A vacuum lifter for stone slabs hangs from a crane hook by an A-shaped hanger. This part is one of the hanger's two legs and joins its head to the bearing in which the lifter's beam turns.

- Heights count from the beam's axis, x from the lifter's middle.
- Foot: stands on a level flat at height 43 mm, 26 mm wide across the beam, from x = 190 to 255 mm.
- Top: meets the side edge of a 12 mm head plate. The edge leans in by 8°, from x = 132 mm at height 582 to x = 122 mm at 654.
- A cross tube, 50 mm high and 25 mm deep, butts on the inner side at height 92 mm.
- Pull: 7.0 kN (half of 630 kg, plus 3.9 kN from a tilt cylinder).
- The handle adds 156 N m, bending the leg fore and aft.
- Cylinders stand inside, out to x = 123 mm, between heights 240 and 568.
- Wet, with stone slurry.
- 300 a year.

The pull alone is small: 7.0 kN on 40 x 25 mm is 7 MPa. Bending sizes the leg. The handle's 156 N m acts across the 25 mm thickness and gives about 39 MPa. Because the leg leans, its middle lies some 80 mm further out at the foot than at the upper joint. Even without help from the cross tube, 7.0 kN x 80 mm = 560 N m gives about 87 MPa across the 40 mm width. Together that is 133 MPa, against a yield of about 345.

The 25 mm thickness also fits the 26 mm flat and lies flush with the cross tube.

S355 plate welds well, and a laser cuts the whole outline at once. The foot is cut 8° off square, so that it sits level. The top slopes outward at 30°, with its outer corner rounded to 25 mm. The long and upper edges are rounded to 4 mm, because powder coat runs thin on a sharp edge and slurry would start rust there. The foot's edges stay sharp for the weld.

The model, in OpenSCAD:

```openscad
// Leg. Along z, mitred at both ends and rounded at the shoulder; the origin is the middle of its foot.

$fn = 96;

AXIS_Z = 116;
COLLAR_FLAT = 43;
LEG_W = 40;
LEG_T = 25;
LEG_LEAN = 8;
LEG_TOP_Z = 756;
SHOULDER = 30;
SHOULDER_R = 25;
LEG_EDGE_R = 4;
LEG_FOOT_Z = AXIS_Z + COLLAR_FLAT;
LEG_L = (LEG_TOP_Z - LEG_FOOT_Z) / cos(LEG_LEAN);

top_angle = SHOULDER + LEG_LEAN;
shoulder_arc = 90 - top_angle;
shoulder_x = LEG_W / 2 - SHOULDER_R;
shoulder_z = LEG_L - LEG_W / 2 * tan(top_angle) - SHOULDER_R * tan(shoulder_arc / 2);

// The sides, shoulder and top move in by inset; the foot stays on its mitre.
module outline(inset = 0) {
    x = LEG_W / 2 - inset;
    r = SHOULDER_R - inset;
    steps = ceil($fn * shoulder_arc / 360);
    polygon(concat(
        [[-x, x * tan(LEG_LEAN)], [x, -x * tan(LEG_LEAN)]],
        [for (i = [0 : steps])
            let (a = shoulder_arc * i / steps)
            [shoulder_x + r * cos(a), shoulder_z + r * sin(a)]],
        [[-x, LEG_L + x * tan(top_angle) - inset / cos(top_angle)]]
    ));
}

// Both broad faces are rounded along every edge but the foot's.
module leg() {
    steps = ceil($fn / 4);
    rotate([90, 0, 0])
        hull()
            for (i = [0 : steps]) {
                a = 90 * i / steps;
                linear_extrude(height = LEG_T - 2 * LEG_EDGE_R * (1 - sin(a)), center = true)
                    outline(LEG_EDGE_R * (1 - cos(a)));
            }
}

leg();
```
